A crank at a robot's shoulder sets the angle of the upper arm through this link. The two pivots are 600 mm apart. Each has a sealed spherical roller bearing, 25 x 52 x 23, centred on the link's middle plane.

The worst load is 12.2 kN, push or pull, when the brake stops the arm at the end of travel. The crank's face lies 18 mm to the right of the middle plane at the lower pivot. In the end position the lower arm's rear face comes within about 38 mm of the line between the pivots. There the outside of the upper end also serves as a stop: it meets a rubber buffer whose face is then 32 mm from the pivot's centre. At the other end of travel the lower arm's round elbow hub comes closer still, to about 30 mm from the line between the pivots.

Expect shocks, dust and oil mist. The link is in plain view and has to be painted. 1,000 a year.

A link that takes shocks in both directions should not be brittle, so it is ductile iron. It is cast flat in sand, which gives both eyes and the shaped bar in one piece.

The upper eye is 64 mm across, so its outside meets the buffer at 32 mm. Round the 52 mm bearing this leaves 6 mm of wall. The two sides of an eye have about 386 mm² together, and 12.2 kN gives 32 MPa, so the eyes have ample reserve.

Between them the bar is 40 mm wide and 24 mm thick, with a flute in each face that leaves a 10 mm web. The flutes save weight. Even so, the bar would buckle only at about 120 kN, ten times the load.

Each bearing sits against a shoulder and is held by a circlip. The eyes are 32 mm thick and pass the crank with 2 mm to spare. Both are bored in one set-up, which fixes their distance and keeps them parallel.

The part in FreeCAD (millimetres):

```python
"""Parallel rod."""

import math
import FreeCAD as App
import Part
from FreeCAD import Vector

Y = Vector(0, 1, 0)


def housing_bore(bearing):
    return bearing[1] - (0.02 if bearing[1] > 30 else 0.01)  # N7


ARM_LENGTH = 600
DRAFT = 1.5
LEAD_IN = 0.5
ROD_BEARING = (25, 52, 23)  # BS2-2205, spherical rollers
ROD_WIDTH, ROD_HALF, ROD_EYE, ROD_EYE_HALF, ROD_FLUTE, ROD_WEB = 40, 12, 64, 16, 20, 5


def lump(radius, low, high, start, end, draft, edge):
    """A slot's outline from low to high along Z, extruded from start to end along -Y, narrowing by its draft; edge rounds the end."""
    height = abs(end - start)
    way = 1 if end > start else -1
    angle = math.radians(draft)
    top = radius - height * math.tan(angle)
    middle = (math.pi / 2 + angle) / 2
    setback = edge / math.tan(middle)

    def point(r, h):
        return Vector(r, -(start + way * h), low)

    foot, rim = point(0, 0), point(radius, 0)
    wall = point(top + setback * math.sin(angle), height - setback * math.cos(angle))
    bend = point(top - setback + edge * math.cos(middle), height - edge + edge * math.sin(middle))
    flat, centre = point(top - setback, height), point(0, height)
    section = Part.Face(Part.Wire([
        Part.makeLine(foot, rim),
        Part.makeLine(rim, wall),
        Part.Arc(wall, bend, flat).toShape(),
        Part.makeLine(flat, centre),
        Part.makeLine(centre, foot),
    ]))

    length = Vector(0, 0, high - low)
    side = section.extrude(length)
    low_end = section.revolve(Vector(0, 0, low), Y, 180)
    high_end = section.translated(length).revolve(Vector(0, 0, high), -Y, 180)
    other_side = side.mirror(Vector(0, 0, 0), Vector(1, 0, 0))
    return side.multiFuse([other_side, low_end, high_end]).removeSplitter()


def spun(points):
    """Points (radius, y) turned about the Y axis."""
    corners = [Vector(r, y, 0) for r, y in points]
    return Part.Face(Part.makePolygon(corners + corners[:1])).revolve(Vector(0, 0, 0), Y, 360)


def rod_casting():
    rod = lump(ROD_WIDTH / 2, 0, ARM_LENGTH, 0, ROD_HALF, 3, 3)
    rod = rod.cut(lump(ROD_FLUTE / 2, ROD_EYE, ARM_LENGTH - ROD_EYE, ROD_HALF + 1, ROD_WEB, 15, 3))
    eye_end = ROD_EYE / 2 - ROD_EYE_HALF * math.tan(math.radians(DRAFT))
    eyes = [Part.makeCone(ROD_EYE / 2, eye_end, ROD_EYE_HALF, Vector(0, 0, z), -Y) for z in (0, ARM_LENGTH)]
    rod = rod.multiFuse(eyes).removeSplitter()
    return rod.fuse(rod.mirror(Vector(0, 0, 0), Y)).removeSplitter()


bore = housing_bore(ROD_BEARING) / 2
mouth = -ROD_EYE_HALF
eye = spun([
    (0, mouth - 0.01),
    (bore + LEAD_IN, mouth - 0.01),
    (bore, mouth - 0.01 + LEAD_IN),
    (bore, mouth + 2.35),
    (55 / 2, mouth + 2.35),
    (55 / 2, mouth + 4.5),
    (bore, mouth + 4.5),
    (bore, mouth + 27.5),
    (47 / 2, mouth + 27.5),
    (47 / 2, ROD_EYE_HALF + 1),
    (0, ROD_EYE_HALF + 1),
])
holes = [eye.translated(Vector(0, 0, z)) for z in (0, ARM_LENGTH)]
for z in (70, ARM_LENGTH - 70):
    holes.append(Part.makeCylinder(6.6 / 2, 2 * ROD_WEB + 2, Vector(0, -ROD_WEB - 1, z), Y))  # to hold it on the mill

rod = rod_casting()
for hole in holes:
    rod = rod.cut(hole)

result = rod.removeSplitter()
Part.show(result)
```
